Lower shell of a life-size robotic hen bustard; everything in her body hangs on it. Datum: the tilt axis, x forward, z up, in mm.

- Bracket beneath: 25 × 57, top at z 27, M3 holes at x ±7.5, y ±16, and an 8 mm hole in the middle.
- Post under the bracket: its front prong, y -20.1 to -22.1, swings up toward the bracket's underside when she bows. It needs room from x 0 to 17, up to z 25.
- Back shell lands at z 52: M3 at x 50, y ±34.4, screwed from below. Leg stubs show there.
- Tray at z 52: M3 at (-14, ±24), (72, ±20).
- Rear shell butts at x -55.
- Neck root (143, 0, 102), leaning 39° forward: spigot 42 × 9, centred 5 behind its axis, held by two M3 screws from outside, 4.5 below the root and 125° to each side of its front.
- 40 mm fan, underside at z 34, x 40, drawing dusty air.
- Lens, 8 mm, at (147, 0, 44), 27° down; microphone at (100, 10, 24); harness socket, 5.8 × 17.4, at (-19, 0, 26).
- Service opening on the right breast, with a flush peel-off cover. The back shell's wing overlaps its upper edge, so it leaves downward.
- 1.1 N m at the bracket. Width under 110. Desert sun. Ten a year.

A feathered skin with this many seats inside would need a mould with many slides, so at ten a year I sinter it in PA12, which also keeps its shape in the sun and takes paint. The wall is 1.8 mm and thickens mainly where something is fixed.

The bracket lies in a close pocket. With screws 15 mm apart, 1.1 N m pulls about 1.1 / 0.015 / 2 = 37 N on each of two brass inserts. The shell is open above z 52 for the tray, but rises ahead of x 104 to a 42.5 mm bore for the neck.

The long screws for the back run up through the leg stubs, with their heads sunk out of sight. Under the fan a round chimney has a ledge for a foam disc, and slots in the skin let air in. The rear joint is a flange 4 mm thick with two dowel holes. The cover's recess is 1.2 mm deep round the opening, with ramped edges and a nail notch.

The model, in CadQuery:

```python
"""Belly."""

import math
import cadquery as cq

SIDES = (-1, 1)  # right, left
PLAY = 0.3  # between printed pieces
INSERT_D, INSERT_L, M3_CLEAR, M3_HEAD, BOSS_D = 4, 4, 3.4, 6.4, 9  # M3 screws in heat-set inserts
SMALL_PILOT = 1.85
DOWEL_D = 3
BIRD_FAN = (40, 32, 3.5, 37.4, 21)
SLOT_W = 2.8
SLOT_PITCH = 5
BIRD_SLOTS = 6
BIRD_FAN_AT = (40, 0, 34)
FAN_PILOT = 2.4
FILTER_Z = 26
FILTER_LEDGE = 2
BODY_SLOPE = 27
SERVO_ACROSS = 40
SERVO_PLAY = 0.2
DISC_Y = 26.5
SHEET_T = 2
POST_INSIDE = SERVO_ACROSS + SERVO_PLAY
BRACKET_W = 25
BRACKET_H = 27
BRACKET_PILOT, BRACKET_SCREWS = 8, [(x * 7.5, y * 16) for x in SIDES for y in SIDES]
WALL = 1.8
RIM_Z, THROAT_X = 52, 104  # the belly is open above the one and behind the other
BELLY_JOINT = -55
FLANGE_W = 8
FLANGE_T = 4
BACK_SCREWS = [(50, -34.4), (50, 34.4), (-96, 0)]  # two of them up through the leg stubs
LEG_SCREW_L = 50
LEG_AT, LEG_END, LEG_D, LEG_ROOT_D, LEG_H = (51, 29), -5, 24, 32, 36
PATCH, PATCH_T, PATCH_LEDGE = [(55, 35), (66, 11), (132, 38), (126, 49), (100, 47), (60, 42)], 1.2, 3
HARNESS_AT = (-19, 0, 26)
XH_SOCKET = (5.8, 17.4, 14)
XH_GRIP = 3
PATCH_PULL, WINDOW_Y = (0.2, -0.1, -1), -24.5  # the patch slides out from under the wing this way
BACKING_Y = -18  # the thicker wall behind the patch ends here
NAIL_AT, NAIL_R, NAIL_DEPTH = (95, 222), 6, 2.2  # x and angle round the belly of the notch at its lower edge
PRONG_ROOM = (17, -POST_INSIDE / 2 - SHEET_T - 1.5, 1.5 - POST_INSIDE / 2)
MIC_AT = (100, 10, 24)
SLEEVE_D = 16
SLEEVE_H = 8
LENS_AT, LENS_D = (147, 0, 44), 8
CAMERA_BACK, CAMERA_HOLES = 17, [(y * 10.5, z) for y in SIDES for z in (0, -12.5)]  # camera board, 21 x 12.5
TRAY_SCREWS = [(x, y * w) for x, w in ((-14, 24), (72, 20)) for y in SIDES]
NECK_AT = (143, 0, 102)
NECK_LEAN = 39
NECK_L = 133
SPIGOT_X = -5
SPIGOT_BORE = 42.5
SPIGOT_H = 9
SPIGOT_SEAT = 24.5
RADIAL_SCREWS = (125, -125)
ON_NECK = cq.Location(NECK_AT, (0, 1, 0), NECK_LEAN)
ON_LENS = cq.Location(LENS_AT, (0, 1, 0), BODY_SLOPE)


def upright(rows):
    """Sections square to x, given as (x, bottom, top, ...)."""
    return tuple((x, low, x, high, *rest) for x, low, high, *rest in rows)


def level(rows, at):
    """Sections square to z, given as (z, front, rear, ...)."""
    ends = [[(at * cq.Location((x, 0, row[0]))).toTuple()[0] for x in row[1:3]] for row in rows]
    return tuple((a[0], a[2], b[0], b[2], *row[3:]) for (a, b), row in zip(ends, rows))


NECK_ROWS = [
    (0, 26, -31, 25, 2.2, 2.2, 0.5), (12, 22, -25, 22, 2.2, 2.2, 0.5), (24, 19, -22, 19, 2.1, 2.1, 0.5), (40, 17, -20, 17, 2.1, 2.1, 0.5),
    (58, 16, -17, 15, 2.1, 2.1, 0.5), (78, 15, -15, 14, 2.1, 2.1, 0.5), (104, 15, -15, 14, 2.1, 2.1, 0.5), (124, 13, -14, 13, 2, 2, 0.5), (NECK_L, 13, -13, 13, 2, 2, 0.5)]
TRUNK = upright([
    (-130, 34, 62, 13, 2.4, 2.2, 0.4), (-112, 28, 66, 21, 2.6, 2.2, 0.5), (-85, 25, 70, 28, 2.6, 2.2, 0.5), (-55, 29, 74, 33, 2.6, 2.2, 0.4),
    (-20, 26, 78, 39, 2.6, 2.2, 0.36), (10, 23, 80, 43, 2.6, 2.2, 0.36)]) + (
    (40, 15, 34, 82, 45, 2.5, 2.2, 0.4), (68, 6, 52, 84, 46, 2.3, 2.2, 0.42), (95, 11, 68, 87, 45, 2.2, 2.2, 0.42), (123, 22, 82, 92, 42, 2.2, 2.2, 0.42),
    (141, 38, 93, 99, 37, 2.2, 2.2, 0.45), (153, 60, 105, 109, 31, 2.2, 2.2, 0.48)) + level(NECK_ROWS[:3], ON_NECK)
BODY_STEP = 18
BELLY_FEATHERS = [(-45, -21, 3, 34, 14, 6, 16, 14), (32, 32, 1, 60, 14, 6, 0, 22)]  # on the flank, and the tuft behind each leg
FEATHER_T = 3.6


def running(gaps):
    """The distance from the start to each end of the gaps."""
    run = [0]
    for gap in gaps:
        run.append(run[-1] + gap)
    return run


def gap_at(run, s):
    """The number of the gap that holds the distance s."""
    return sum(r <= s for r in run) - 1


def faired(rows, step):
    """Sections at even steps, on curves that pass through the given ones and never overshoot them."""
    gaps = [math.dist(a[:5], b[:5]) for a, b in zip(rows, rows[1:])]
    run = running(gaps)
    rates = [[(v - u) / h for u, v in zip(a, b)] for a, b, h in zip(rows, rows[1:], gaps)]
    slopes = [rates[0], *([2 * p * q / (p + q) if p * q > 0 else 0 for p, q in zip(a, b)] for a, b in zip(rates, rates[1:])), rates[-1]]
    out, count = [], round(run[-1] / step)
    for i in range(count + 1):
        s = run[-1] * i / count
        k = min(gap_at(run, s), len(gaps) - 1)
        t, h = (s - run[k]) / gaps[k], gaps[k]
        out.append([(1 + 2 * t) * (1 - t) ** 2 * a + t * (1 - t) ** 2 * h * p + t * t * (3 - 2 * t) * b + t * t * (t - 1) * h * q
                    for a, b, p, q in zip(rows[k], rows[k + 1], slopes[k], slopes[k + 1])])
    return out


def girth(row, turn):
    """The point of a section at an angle from its widest line on the left, over the back."""
    a, b = cq.Vector(row[0], 0, row[1]), cq.Vector(row[2], 0, row[3])
    mid, c, s = a + (b - a) * row[7], math.cos(math.radians(turn)), math.sin(math.radians(turn))
    power, pole = (2 / row[6], b) if s > 0 else (2 / row[5], a)
    return mid + (pole - mid) * round(abs(s), 12) ** power + cq.Vector(0, math.copysign(row[4] * round(abs(c), 12) ** power, c), 0)


def outline(row):
    edges, up = [], cq.Vector(row[2] - row[0], 0, row[3] - row[1]).normalized()
    for way in (1, -1):
        fine = [girth(row, way * k) for k in range(0, 181, 2)]
        run = running([(b - a).Length for a, b in zip(fine, fine[1:])])
        spots = [(gap_at(run, s), s) for s in (run[-1] * k / 10 for k in range(1, 10))]
        points = [fine[0], *(fine[i] + (fine[i + 1] - fine[i]) * ((s - run[i]) / (run[i + 1] - run[i])) for i, s in spots), fine[-1]]
        edges.append(cq.Edge.makeSpline(points, [up * (w * run[-1] / 10) for w in (way, -way)], parameters=list(range(11)), scale=False))
    return cq.Wire.assembleEdges(edges)


def sunk(rows, depth):
    """The sections of the surface that lies depth under the skin."""
    out = []
    for k, row in enumerate(rows):
        before, after = rows[max(k - 1, 0)], rows[min(k + 1, len(rows) - 1)]
        high = math.dist(row[:2], row[2:4])
        ux, uz = (row[2] - row[0]) / high, (row[3] - row[1]) / high
        moves = [(after[i] - before[i], after[i + 1] - before[i + 1]) for i in (0, 2)]
        ahead = [abs(dx * uz - dz * ux) for dx, dz in moves]
        low, top = (depth * min(math.hypot(*m) / d, 4) for m, d in zip(moves, ahead))
        side = depth * min(math.hypot(1, 2 * (after[4] - before[4]) / sum(ahead)), 4)
        if high - low - top > 8 and row[4] - side > 4:
            mid = min(max((row[7] * high - low) / (high - low - top), 0.15), 0.85)
            out.append([row[0] + ux * low, row[1] + uz * low, row[2] - ux * top, row[3] - uz * top, row[4] - side, row[5], row[6], mid])
    return out


def skin(rows, step, depth=0):
    """The smooth solid through the sections, or the one that lies depth under it."""
    sections = faired(rows, step)
    return cq.Workplane(obj=cq.Solid.makeLoft([outline(row) for row in (sunk(sections, depth) if depth else sections)]))


def on_skin(rows, x, turn, depth=0):
    """The plane that touches a skin of upright sections: its x toward the head, its z outward."""
    fine = faired(rows, 1)
    k = min(range(2, len(fine) - 2), key=lambda i: abs(fine[i][0] - x))
    along = girth(fine[k + 2], turn) - girth(fine[k - 2], turn)
    out = (girth(fine[k], turn + 2) - girth(fine[k], turn - 2)).cross(along).normalized()
    return cq.Plane(girth(fine[k], turn) - out * depth, along, out)


def placed(part, *places):
    """Copies of a part, one at each place."""
    return cq.Workplane().newObject([shape.moved(at) for at in places for shape in part.vals()])


def feather(length, width):
    """A pointed blade along x, lens-shaped in outline and flat."""
    return (
        cq.Workplane()
        .moveTo(-length / 2, 0)
        .threePointArc((0, width / 2), (length / 2, 0))
        .threePointArc((0, -width / 2), (-length / 2, 0))
        .close()
        .extrude(-FEATHER_T)
        .edges("|Z")
        .fillet(1)
    )


def plumage(rows, tracts):
    """Feathers that lie like shingles: the root sunk in the skin, the tip standing off it."""
    out = []
    for first, last, count, below, length, width, droop, lift in tracts:
        blade = feather(length, width)
        for x in (first + (last - first) * k / max(count - 1, 1) for k in range(count)):
            for side in SIDES:
                at = cq.Location(on_skin(rows, x, -below if side > 0 else 180 + below, -0.3))
                at = at * cq.Location((0, 0, 0), (0, 0, 1), -side * droop) * cq.Location((0, 0, 0), (0, 1, 0), lift)
                out += placed(blade, at).vals()
    return cq.Workplane().newObject(out)


def block(x, y, z):
    """A box between two limits on each axis; a single number is a width about zero."""
    spans = [sorted(v) if isinstance(v, (tuple, list)) else (-v / 2, v / 2) for v in (x, y, z)]
    return cq.Workplane(origin=tuple(a for a, b in spans)).box(*(b - a for a, b in spans), centered=False)


def rounds(d, z0, z1, at=((0, 0),)):
    return cq.Workplane(origin=(0, 0, min(z0, z1))).pushPoints(list(at)).circle(d / 2).extrude(abs(z1 - z0))


def lead_in(d, z, way, at=(0, 0), size=0.4):
    """A chamfer on the mouth of a hole at z that runs the given way along z."""
    return cq.Workplane(obj=cq.Solid.makeCone(d / 2 + size, d / 2, size, cq.Vector(*at, z), cq.Vector(0, 0, way)))


def facing(at):
    """A place whose z points along x."""
    return cq.Location(cq.Plane.named("YZ", at))


def square(pitch):
    return [(x * pitch / 2, y * pitch / 2) for x in SIDES for y in SIDES]


ALL = (-400, 400)
BELLY_DOWELS = [facing((BELLY_JOINT, *on_skin(TRUNK, BELLY_JOINT, turn, FLANGE_W / 2 + 0.3).origin.toTuple()[1:])) for turn in (-25, 205)]
LENS_FACE = ON_LENS * facing((0, 0, 0))


def patch_prism(grown):
    outline_2d = cq.Workplane("XZ").polyline(PATCH).close()
    if grown:
        outline_2d = outline_2d.offset2D(grown, "intersection")
    return outline_2d.extrude(70)


def nail_notch(grown=0):
    at = cq.Location(on_skin(TRUNK, *NAIL_AT, NAIL_DEPTH - NAIL_R)) * cq.Location((0, 0, 0), (0, 1, 0), 90)
    return placed(cq.Workplane().sphere(NAIL_R + grown), at)


def trunk_room():
    """The belly's hollow, less the seats and pillars that grow from its wall."""
    rib = block((BELLY_JOINT - FLANGE_T, BELLY_JOINT + FLANGE_T), ALL, ALL).cut(skin(TRUNK, BODY_STEP, FLANGE_W))
    backing = patch_prism(2).intersect(block(ALL, (ALL[0], BACKING_Y), ALL)).cut(skin(TRUNK, BODY_STEP, PATCH_T + WALL))
    harness = block((-XH_SOCKET[0] / 2 - 2, XH_SOCKET[0]), (-XH_SOCKET[1] / 2 - 2, XH_SOCKET[1] / 2 + 2), (-2, 8))
    return (
        skin(TRUNK, BODY_STEP, WALL)
        .cut(rib)
        .cut(block((ALL[0], TRUNK[0][0] + WALL), ALL, ALL))
        .cut(block((-BRACKET_W / 2 - 2, BRACKET_W / 2 + 2), (-31, 31), (0, BRACKET_H + 7)))
        .cut(block((0, PRONG_ROOM[0] + 2), (PRONG_ROOM[1] - 2, PRONG_ROOM[2] + 2), (0, BRACKET_H)))
        .cut(harness.translate(HARNESS_AT))
        .cut(backing)
        .cut(nail_notch(WALL))
        .cut(placed(block((-60, 60), (-60, 60), (-SPIGOT_H, 60)), ON_NECK))
        .cut(rounds(SLEEVE_D + 3.6, -20, MIC_AT[2] + SLEEVE_H, [MIC_AT[:2]]))
        .cut(rounds(BOSS_D + 0.6, -20, RIM_Z + 1, BACK_SCREWS))
        .cut(rounds(BOSS_D - 1, -20, RIM_Z + 1, TRAY_SCREWS))
        .cut(placed(rounds(5, -CAMERA_BACK, 30 - CAMERA_BACK, CAMERA_HOLES), LENS_FACE))
    )


def fan_chimney():
    """It rises from the belly's wall to the fan, with a ledge for the filter."""
    (_, pitch, _, bore, _), top = BIRD_FAN, BIRD_FAN_AT[2]
    return (
        rounds(bore + 2 * WALL, 0, top)
        .union(rounds(7, 0, top, square(pitch)))
        .cut(rounds(bore, 0, FILTER_Z - WALL))
        .cut(rounds(bore - 2 * FILTER_LEDGE, 0, top))
        .cut(rounds(bore, FILTER_Z, top))
        .cut(rounds(FAN_PILOT, top - 7.5, top, square(pitch)))
        .translate((*BIRD_FAN_AT[:2], 0))
        .intersect(skin(TRUNK, BODY_STEP, WALL / 2))
    )


def patch_ramps():
    """The way that the patch's rear and lower edges take when it is slid out."""
    pull = cq.Vector(*PATCH_PULL)
    recess = patch_prism(-PLAY / 2).intersect(skin(TRUNK, BODY_STEP, -1)).cut(skin(TRUNK, BODY_STEP, PATCH_T - 0.1))
    walls = [face for face in recess.faces("%PLANE").vals() if face.normalAt().dot(pull) > 0.1]
    return [cq.Solid.extrudeLinear(wall, pull * 9) for wall in walls]


def leg_stub():
    return cq.Workplane(obj=cq.Solid.makeCone(LEG_D / 2, LEG_ROOT_D / 2, LEG_H)).faces("<Z").edges().fillet(3)


def radial_screws(radius):
    """Places round the neck's spigot, their z outward."""
    return [cq.Location((SPIGOT_X, 0, -SPIGOT_H / 2), (0, 0, 1), turn) * facing((radius, 0, 0)) for turn in RADIAL_SCREWS]


legs = [(LEG_AT[0], y * LEG_AT[1]) for y in SIDES]
belly = (
    skin(TRUNK, BODY_STEP)
    .union(plumage(TRUNK, BELLY_FEATHERS))
    .union(placed(leg_stub(), *[cq.Location((*at, LEG_END)) for at in legs]))
    .cut(trunk_room())
)

# air inlet
inlet = (
    cq.Workplane()
    .rarray(SLOT_PITCH, 1, BIRD_SLOTS, 1)
    .rect(SLOT_W, BIRD_FAN[0])
    .extrude(FILTER_Z)
    .intersect(rounds(BIRD_FAN[3] - 2, 0, FILTER_Z))
    .translate((*BIRD_FAN_AT[:2], 0))
)
belly = (
    belly.cut(inlet)
    .union(fan_chimney())
    .cut(block((ALL[0], BELLY_JOINT), 200, ALL))
    .cut(block((ALL[0], THROAT_X), 200, (RIM_Z, ALL[1])))
)

# ledge for the patch
belly = belly.cut(patch_prism(0).cut(skin(TRUNK, BODY_STEP, PATCH_T)))
# service window
belly = belly.cut(patch_prism(-PATCH_LEDGE).intersect(block(ALL, (ALL[0], WINDOW_Y), ALL)).cut(skin(TRUNK, BODY_STEP, FLANGE_W)))
for ramp in patch_ramps():
    belly = belly.cut(ramp)

belly = (
    belly.cut(nail_notch())
    .cut(block(BRACKET_W + 2 * PLAY, 2 * (DISC_Y + SHEET_T + PLAY), (0, BRACKET_H)))
    .cut(block((0, PRONG_ROOM[0]), PRONG_ROOM[1:], (0, BRACKET_H - SHEET_T)))  # for the post's front prong
    .union(rounds(BRACKET_PILOT - PLAY, BRACKET_H - SHEET_T, BRACKET_H))
    .cut(rounds(INSERT_D, BRACKET_H, BRACKET_H + 5.4, BRACKET_SCREWS))
    .cut(block(XH_SOCKET[0] + PLAY, XH_SOCKET[1] + PLAY, (-XH_GRIP, XH_SOCKET[2])).translate(HARNESS_AT))
    .cut(rounds(INSERT_D, RIM_Z, RIM_Z - 6, TRAY_SCREWS))
    .cut(rounds(M3_CLEAR, LEG_END, RIM_Z, BACK_SCREWS[:2]))
    .cut(rounds(M3_HEAD, LEG_END, RIM_Z + INSERT_L - LEG_SCREW_L, BACK_SCREWS[:2]))
    .cut(rounds(SLEEVE_D, MIC_AT[2], RIM_Z, [MIC_AT[:2]]))
    .cut(rounds(2, 0, MIC_AT[2], [MIC_AT[:2]]))
    .cut(placed(rounds(LENS_D + 2 * PLAY, -9, 1), LENS_FACE))
    .cut(placed(rounds(SMALL_PILOT, -CAMERA_BACK, 6.2 - CAMERA_BACK, CAMERA_HOLES), LENS_FACE))
    .cut(placed(block(120, 120, (0, 60)), ON_NECK))
    .cut(placed(rounds(SPIGOT_BORE, -SPIGOT_H - 1, 0, [(SPIGOT_X, 0)]), ON_NECK))
    .cut(placed(lead_in(SPIGOT_BORE, 0, -1, (SPIGOT_X, 0), 0.5), ON_NECK))
)

screws = [ON_NECK * at for at in radial_screws(SPIGOT_SEAT)]
belly = (
    belly.cut(placed(rounds(M3_CLEAR, -6, 0), *screws))
    .cut(placed(rounds(M3_HEAD, 0, 6), *screws))
    .cut(placed(rounds(DOWEL_D + PLAY, -FLANGE_T - 1, FLANGE_T + 1), *BELLY_DOWELS))
)

result = belly
```
